- One long side of a welded steel box that carries two lifting cradles on a mobile robot. It faces the load.
- Datum: underside of the box's sole, and the middle of the wall; lengths run along the wall.
- It meets the edges of:
  - a sole 15 mm thick;
  - four upright ribs, 20 mm thick and up to 328 mm high, at -543, -279, 187 and 451 mm;
  - a bar between the middle ribs, 100 to 112 mm up.
- The opposite side plate lies 125 mm away, centre to centre.
- A motor and its plugs stand on the bar. Keep them reachable.
- Three sensors, each on two M4 screws 28 mm apart: upright pairs centred 40 and 87 mm up, and a level pair 313 mm up, all at 229 mm.
- A casing passes 6 mm outside the ribs' edges.
- Worst load: 1.2 kN across the wall, 904 mm up, on one cradle.
- 120 a year.

The sideways load bends the tower under one cradle, and this plate is one flange of that box. It is 5 mm S355, laser cut, which leaves 1 mm to the casing.

The outline follows the ribs: two towers that end 321 mm up, joined by a low waist at 105 mm that leaves the motor open. The plate laps onto the edges of ribs, sole and bar, and stops 7 mm short of their far sides, so each edge keeps a land for a fillet weld. The two middle ribs are the exception: the towers widen toward the waist, so from 296 mm down the plate covers the rib's whole edge, and the outer weld runs in the corner between the plate and the rib's face.

Each tower has a window of 140 x 170 mm, which takes out 0.9 kg. Beside it 184 mm of plate remains at the window's lower edge, and 137 mm at its upper edge. At the lower edge the load gives 1.2 kN x 779 mm = 0.93 kN m. Over 125 mm that is 7.5 kN, on 920 mm², or 8.1 MPa. At the upper edge it gives 1.2 kN x 609 mm = 0.73 kN m, which is 5.8 kN on 685 mm², or 8.5 MPa.

The six M4 holes for the sensors are drilled and tapped while the plate is still flat.

The part in build123d (millimetres):

```python
"""Back plate."""

from build123d import *

SHEET = 2
THIN_PLATE = 5
BAR = 12
SLAB = 20
WELD_LAND = 7  # what a lapped plate leaves free for its fillet
WALL_HEIGHT = 480
CRADLE_PITCH, NEAR_CRADLE = 730, -411
CRADLES = (NEAR_CRADLE, NEAR_CRADLE + CRADLE_PITCH)
STROKE = 300
SAFE_LIFT = 60
SENSOR_PITCH = 28
END_ZONE = 14  # a limit sensor marks so much of the travel, over which the axis creeps to its end
BOX_Z = 100
RIB_PITCH = 264
TOWER_WINDOW = (140, (125, 295))
HEAD = (100, 290, 150)
HEAD_Z = WALL_HEIGHT - SHEET - HEAD[2]
COLUMN_PITCH = 180
COLUMN_Z = HEAD_Z - STROKE - 1
LIFT_SENSOR_Z = (40, COLUMN_Z + SAFE_LIFT, COLUMN_Z + STROKE - END_ZONE)
EAST = (1, 0, 0)
NORTH = (0, 1, 0)
CUT, BOTH, CENTRE = Mode.SUBTRACT, (1, -1), [(0, 0)]


def corners(length, width, at=(0, 0)):
    """The corners of a rectangle; two points if one side is 0."""
    return sorted({(at[0] + i * length / 2, at[1] + j * width / 2) for i in BOTH for j in BOTH})


def contour(points, mode=Mode.ADD):
    """A polygon in the open sketch; a third number rounds that corner."""
    face = Face(Wire.make_polygon([Vector(*p[:2]) for p in points]))
    for radius in sorted({p[2] for p in points if len(p) > 2}):
        spots = [Vector(*p[:2]) for p in points if p[2:] == (radius,)]
        face = face.fillet_2d(radius, [v for v in face.vertices() if any((Vector(v) - s).length < 1e-4 for s in spots)])
    add(face, mode=mode)


def oblong(x, y, radius=0, mode=Mode.ADD):
    with Locations((sum(x) / 2, sum(y) / 2)):
        size = abs(x[1] - x[0]), abs(y[1] - y[0])
        RectangleRounded(*size, radius, mode=mode) if radius else Rectangle(*size, mode=mode)


def span(size, middle=0):
    return middle - size / 2, middle + size / 2


def windows(xs, ys, radius=15):
    for x in xs:
        for y in ys:
            oblong(x, y, radius, CUT)


def holes(d, at=CENTRE):
    with Locations(*at):
        Circle(d / 2, mode=CUT)


WALL_RIBS = [y + side * RIB_PITCH / 2 for y in CRADLES for side in (-1, 1)]
LIFT_SENSORS = [(CRADLES[1] - COLUMN_PITCH / 2, z) for z in LIFT_SENSOR_Z]  # they see the end of a column go by
LIFT_SENSOR_WAYS = (NORTH, NORTH, EAST)  # on the back plate; the upper one lies level, to stay below the ribs' tops
LIFT_SENSOR_SCREWS = [corners(SENSOR_PITCH * way[0], SENSOR_PITCH * way[1], at) for at, way in zip(LIFT_SENSORS, LIFT_SENSOR_WAYS)]


def box_side():
    """In the open sketch: it laps on the edges of the sole, the ribs and the top bar, and is welded to them inside and out."""
    lap, top, waist = SLAB / 2 - WELD_LAND, HEAD_Z - WELD_LAND, BOX_Z + BAR - WELD_LAND
    a, b, c, d = (y + side * lap for y, side in zip(WALL_RIBS, (-1, 1, -1, 1)))
    contour([(a, WELD_LAND), (d, WELD_LAND), (d, top), (c, top), (c - 60, waist, 30), (b + 60, waist, 30), (b, top), (a, top)])
    windows([span(TOWER_WINDOW[0], y) for y in CRADLES], [TOWER_WINDOW[1]], 20)


with BuildPart() as part:
    with BuildSketch():
        box_side()
        holes(4, [p for pair in LIFT_SENSOR_SCREWS for p in pair])
    extrude(amount=THIN_PLATE)

result = part.part
```
